This is the top board of a small indoor pushing robot, with its upper face 80 mm above the floor. From the front axle, x to the rear, it rests on two ribs at y ±45 and fits between four uprights whose inner faces are 194 mm apart and which span x -22 to 15 and 128 to 165, with screw holes at x -5 and 145; it carries a strip glued from x -35 back to an upright shield, 10 mm thick, with its front face at x -11, which passes on a 60 N rearward knock 90 mm up. Two hand-turned flag pivots with 6 mm shanks stand at x -54, y ±112, where the plow is notched outboard of y ±94.5; further in, the plow's underside passes the deck's top at x -37.5. One is needed a year, no wider than 300 mm.

I could add separate brackets for the flags, but the plow's notches lie at deck height, so two fingers of the same board reach them. The deck is routed from 10 mm plywood, 233 x 262 mm overall, and its faces are painted, but the upper one is masked from x -35 to -1, where the strip and the shield are glued to bare wood. Between the fingers its front edge stops at x -35, clear of the plow.

The waist is 193.6 mm wide, which leaves 0.2 mm a side between the uprights. A 2 mm lead-in under the notches helps the deck down, and small round reliefs in their corners clear the uprights' square edges. The shield's knock brings 60 × 90 = 5400 N mm, about 2 MPa across the waist.

Three countersunk holes underneath take the shield's screws. A row of eleven 10 mm holes runs along the rear, so the edge pilots there are 11 mm deep against 17 mm in front; the longer ones would break into the row. The pivots turn in 6.4 mm holes, each met by a side hole for a clamping screw.

CAD program (CadQuery, mm):

```python
"""Deck. x = 0 is the front axle, and z = 0 the deck's underside, 70 above the floor.

The cheeks are the four uprights, and the wedge is the plow.
"""

import cadquery as cq

LEFT, RIGHT = -1, 1
SIDES = (LEFT, RIGHT)
WHEELBASE = 150
PLY = 10
PLAY = 0.2
ROUTER_D = 4
INNER_R = ROUTER_D / 2 + 0.2  # inside corners keep the cutter's radius
SCREW_D = 3
CLEAR_D = 3.2
PILOT_D = 2.1
SINK_D = 2 * SCREW_D
FRAME_SCREW_L = 25
SHORT_SCREW_L = 20
PILOT_DEPTH = FRAME_SCREW_L - PLY + 2
SHORT_PILOT_DEPTH = SHORT_SCREW_L - PLY + 1
ROW_HOLE_D = 10
CHEEK_IN = 97
CHEEK_FRONT, CHEEK_REAR = -22, 15  # from the axle
CHEEK_GAP = 0.5  # to the deck's notches
CHEEK_SCREW_X = -5
BASE_REAR = WHEELBASE + CHEEK_REAR
DECK_HALF = 131
DECK_WAIST = CHEEK_IN - PLAY
DECK_LEAD_IN = 2  # under the edges of its notches
DECK_FRONT = -35  # under the wedge
SHELF_FRONT = -68
SHELF_IN = 95
DECK_ROW_X, DECK_ROW_PITCH, DECK_ROW_COUNT = 148, 15.5, 11
WING_HOLE = (113, 119)
DECK_PILOT_DEPTHS = {0: PILOT_DEPTH, WHEELBASE: SHORT_PILOT_DEPTH}  # by axle: the rear screws end short of the row of holes
SHIELD_X = -11
SHIELD_SCREWS_Y = (-75, 0, 75)  # from under the deck
FLAG_X, FLAG_Y = -54, 112
PIVOT_HOLE = 6.4
SIDE_PILOT = 3.1


def mirrored(half):
    """A whole outline from its half on the +y side."""
    return half + [(x, -y) for x, y in reversed(half)]


def row(pitch, count):
    return [(k - (count - 1) / 2) * pitch for k in range(count)]


def seat(at, way):
    """The place of a screw or a hole whose head looks that way."""
    return cq.Workplane(cq.Plane(origin=at, normal=way))


DECK_CHEEK_CORNERS = [(x, DECK_WAIST) for x in (WHEELBASE + CHEEK_FRONT - CHEEK_GAP, CHEEK_REAR + CHEEK_GAP, CHEEK_FRONT - CHEEK_GAP)]
DECK_NOTCHES = [(DECK_CHEEK_CORNERS[2][0], DECK_CHEEK_CORNERS[1][0]), (DECK_CHEEK_CORNERS[0][0], BASE_REAR + PLY)]  # from and to along x; the rear one is open
DECK_OUTLINE = mirrored([
    (BASE_REAR, DECK_WAIST), DECK_CHEEK_CORNERS[0], (DECK_CHEEK_CORNERS[0][0], DECK_HALF),
    (DECK_CHEEK_CORNERS[1][0], DECK_HALF), DECK_CHEEK_CORNERS[1], DECK_CHEEK_CORNERS[2], (DECK_CHEEK_CORNERS[2][0], DECK_HALF),
    (SHELF_FRONT, DECK_HALF), (SHELF_FRONT, SHELF_IN), (DECK_FRONT, SHELF_IN),
])
RELIEF_IN = 1.4
DECK_RELIEFS = [(x + way * RELIEF_IN, side * (y + RELIEF_IN)) for (x, y), way in zip(DECK_CHEEK_CORNERS, (1, -1, 1)) for side in SIDES]
DECK_BIG_HOLES = [(DECK_ROW_X, y) for y in row(DECK_ROW_PITCH, DECK_ROW_COUNT)] + [(WING_HOLE[0], side * WING_HOLE[1]) for side in SIDES]
DECK_PIVOTS = [(FLAG_X, side * FLAG_Y) for side in SIDES]
DECK_SHIELD_SCREWS = [(SHIELD_X + PLY / 2, y) for y in SHIELD_SCREWS_Y]
SIDE_PILOT_DEPTH = DECK_HALF - FLAG_Y

deck = (
    cq.Workplane("XY")
    .polyline(DECK_OUTLINE).close()
    .extrude(PLY)
    .edges("|Z")
    .edges(cq.selectors.BoxSelector((DECK_FRONT - 1, -SHELF_IN - 1, 0), (DECK_FRONT + 1, SHELF_IN + 1, PLY)))
    .fillet(INNER_R)
    .pushPoints(DECK_RELIEFS).circle(ROUTER_D / 2).extrude(PLY, combine="cut")  # reliefs for the cheeks' square edges
    .pushPoints(DECK_BIG_HOLES).circle(ROW_HOLE_D / 2).extrude(PLY, combine="cut")
    .pushPoints(DECK_PIVOTS).circle(PIVOT_HOLE / 2).extrude(PLY, combine="cut")
)

# lead-in for the cheeks
for front, rear in DECK_NOTCHES:
    rim = (
        cq.Sketch()
        .rect(rear - front + 2 * DECK_LEAD_IN, 2 * (DECK_HALF - DECK_WAIST + DECK_LEAD_IN))
        .vertices()
        .fillet(INNER_R + DECK_LEAD_IN)
    )
    for side in SIDES:
        lead_in = (
            cq.Workplane("XY", origin=((front + rear) / 2, side * DECK_HALF, 0))
            .placeSketch(rim)
            .extrude(DECK_LEAD_IN, taper=45)
        )
        deck = deck.cut(lead_in)

for x, y in DECK_SHIELD_SCREWS:
    deck = deck.copyWorkplane(seat((x, y, 0), (0, 0, -1))).cskHole(CLEAR_D, SINK_D, 90)

for side in SIDES:
    for x, depth in DECK_PILOT_DEPTHS.items():
        deck = deck.copyWorkplane(seat((x + CHEEK_SCREW_X, side * DECK_WAIST, PLY / 2), (0, side, 0))).hole(PILOT_D, depth)
    deck = deck.copyWorkplane(seat((FLAG_X, side * DECK_HALF, PLY / 2), (0, side, 0))).hole(SIDE_PILOT, SIDE_PILOT_DEPTH)

result = deck
```
